A ball launcher needs a platform under its hopper that also carries the feed gearmotor. Datum: the motor's shaft axis, x forward.
- Gearmotor below: 13 mm bush on the datum; M4 screws at x 13 and −35, y ±15. Torque 3.5 N m, 7 at peak.
- Balls up to 68.6 mm drop at x 65 through a 78 mm hole in the hopper.
- Four posts below take M5 screws at x −55 and 65, y ±134.
- Hopper: four M5 screws from above, 92 mm from the datum at 45° to x. They pass through a 3 mm cover that lies between hopper and platform and is open round the drop hole and all other screws.
- Ball sensor below: M3 screws at x 126, y ±12.5.
- Cable clip inside the left edge: one M4 screw at x 0, 13 mm below the underside.
- Handle: two M5 screws at y ±96, 17 mm below the underside, through a rear wall whose inner face is at x −133 and leans 1°.
- Room: 163 mm to each side; in front the cover is round, with a radius of 167 mm about x 20.
- Loads: 85 N of balls; a 290 N lift on the handle, shared with two lower screws.
- Dry outdoor use; 300 a year.

Everything here hangs from or stands on one flat level, so I make it from a single 2 mm DC01 sheet, laser cut, bent and powder coated. The laser puts all hole patterns in one setting.

Both long edges turn down 24 mm. They run past both posts' screws on each side and stiffen the sheet where the load goes into them. At the rear, two 60 mm wide tabs bend down by 89° instead of 90°, so they lie parallel to the leaning wall and the handle screws pull flat.

The drop hole is 80 mm, 1 mm larger all round than the hopper's, so a ball can't catch on its edge. The motor's bush gets a 14 mm hole. Hopper, handle and sensor screws go into clinch nuts, because nobody can hold a loose nut there once the covers are on. The posts' and motor's screws pass through plain clearance holes. One more clinch nut in the left edge holds a cable clip.

The part in CadQuery (millimetres):

```python
"""Deck. The origin lies in the underside, 60 mm ahead of the motor's shaft axis; x points forward and z up."""

import math
import cadquery as cq


def sin(degrees):
    return math.sin(math.radians(degrees))


def cos(degrees):
    return math.cos(math.radians(degrees))


def tan(degrees):
    return math.tan(math.radians(degrees))


def polar(radius, degrees, x=0, y=0):
    return x + radius * cos(degrees), y + radius * sin(degrees)


CLEAR = {3: 3.4, 4: 4.5, 5: 5.5}  # clearance holes
CLINCH_HOLE = {3: 4.2, 4: 5.4, 5: 6.4}
SHEET = 2
WALL = 3  # thickness of the covers
BAND_Z = 91
SHELL_TOP = 386
SHELL_REAR = -201
SHELL_DRAFT = 1
RIM_PLAY = 0.5
POST_XS = (-115, 5)
POST_Y = 148
POST_HOLE = 10
DECK_TOP = SHELL_TOP - WALL
DECK_Z = DECK_TOP - SHEET
DECK_HALF, DECK_FRONT, DECK_FLANGE_X, DECK_LIP, DECK_TAB_W = 150, 88, (-160, 24), 22, 60
FEED_X = -60
POCKET_R = 65
DROP_D = 78
DROP_X = FEED_X + POCKET_R
WELL_SCREW_R = 92
WELL_SCREW_ANGLES = (45, 135, 225, 315)
BALL_SENSOR_X, BALL_SENSOR_PITCH = DROP_X + 55, 25
FEED_MOTOR = (58, 40, 33, 18, 31.5, 52, 8, 15, 7, 13, (48, 30), 4)
HANDLE_SCREW_Y = 96
HANDLE_SCREW_Z = 364
DECK_CLIP_X = -60


def flange(at, heading, angle, width, length, corner=3, bores=()):
    """A downward bend and the flat beyond it, with holes (x, y, diameter). The bend starts at the point at of the sheet and leaves by heading."""
    bend = (
        cq.Workplane("XZ")
        .center(0, SHEET / 2)
        .rect(width, SHEET)
        .revolve(angle, (0, -1.5 * SHEET), (-1, -1.5 * SHEET))
    )
    leg = (
        cq.Workplane("XY")
        .box(width, length, SHEET, centered=(True, False, False))
        .edges("|Z and >Y")
        .fillet(corner)
    )
    for x, y, d in bores:
        leg = leg.faces(">Z").workplane(origin=(0, 0, 0)).pushPoints([(x, y)]).hole(d)
    leg = leg.rotate((0, 0, -SHEET), (1, 0, -SHEET), -angle)
    return bend.union(leg).rotate((0, 0, 0), (0, 0, 1), heading - 90).translate((*at, 0))


def motor_holes(motor):
    length, _, _, end, *_, (along, across), _ = motor
    return [(end - length / 2 + x * along / 2, y * across / 2) for x in (-1, 1) for y in (-1, 1)]


def shell_grown(z):
    """How much further out the cover's leaning walls stand at height z above the ground than at BAND_Z."""
    return (BAND_Z - z) * tan(SHELL_DRAFT)


DECK_BEND, DECK_HOLE = 90 - SHELL_DRAFT, DECK_Z - SHEET - HANDLE_SCREW_Z
POST_HEADS = [(x, s * (POST_Y - 2 * SHEET - POST_HOLE)) for x in POST_XS for s in (1, -1)]
WELL_HOLES = [polar(WELL_SCREW_R, a, FEED_X) for a in WELL_SCREW_ANGLES]
BALL_SENSOR_HOLES = [(BALL_SENSOR_X + 6, s * BALL_SENSOR_PITCH / 2) for s in (-1, 1)]

rear_x = SHELL_REAR - shell_grown(DECK_Z - SHEET) + WALL + RIM_PLAY + 2 * SHEET
middle, tab = sum(DECK_FLANGE_X) / 2, DECK_TAB_W / 2 + 3
left = [
    (DECK_FRONT, 60),
    (DECK_FLANGE_X[1] + 3, DECK_HALF),
    (DECK_FLANGE_X[0] - 3, DECK_HALF),
    (rear_x, HANDLE_SCREW_Y + tab),
    (rear_x, HANDLE_SCREW_Y - tab),
    (rear_x + 8, HANDLE_SCREW_Y - tab - 8),
]
deck = (
    cq.Workplane("XY")
    .polyline(left + [(x, -y) for x, y in reversed(left)])
    .close()
    .extrude(SHEET)
    .edges("|Z and >X")
    .fillet(10)
)
deck = (
    deck.faces(">Z")
    .workplane(origin=(0, 0, 0))
    .pushPoints([(DROP_X, 0)])
    .hole(DROP_D + 2)
    .pushPoints([(FEED_X, 0)])
    .hole(FEED_MOTOR[9] + 1)
    .pushPoints([(FEED_X + x, y) for x, y in motor_holes(FEED_MOTOR)])
    .hole(CLEAR[4])
    .pushPoints(POST_HEADS)
    .hole(CLEAR[5])
    .pushPoints(WELL_HOLES)
    .hole(CLINCH_HOLE[5])
    .pushPoints(BALL_SENSOR_HOLES)
    .hole(CLINCH_HOLE[3])
)
for s in (-1, 1):
    deck = deck.union(
        flange((middle, s * DECK_HALF), s * 90, 90, DECK_FLANGE_X[1] - DECK_FLANGE_X[0], DECK_LIP)
    )
    deck = deck.union(
        flange((rear_x, s * HANDLE_SCREW_Y), 180, DECK_BEND, DECK_TAB_W, DECK_HOLE + 10,
               bores=[(0, DECK_HOLE, CLINCH_HOLE[5])])
    )

# hole for the clip in the left flange
clip_hole = (
    cq.Workplane("XZ", origin=(DECK_CLIP_X, DECK_HALF + SHEET, -SHEET - DECK_LIP / 2))
    .circle(CLINCH_HOLE[4] / 2)
    .extrude(3, both=True)
)
result = deck.cut(clip_hole)
```
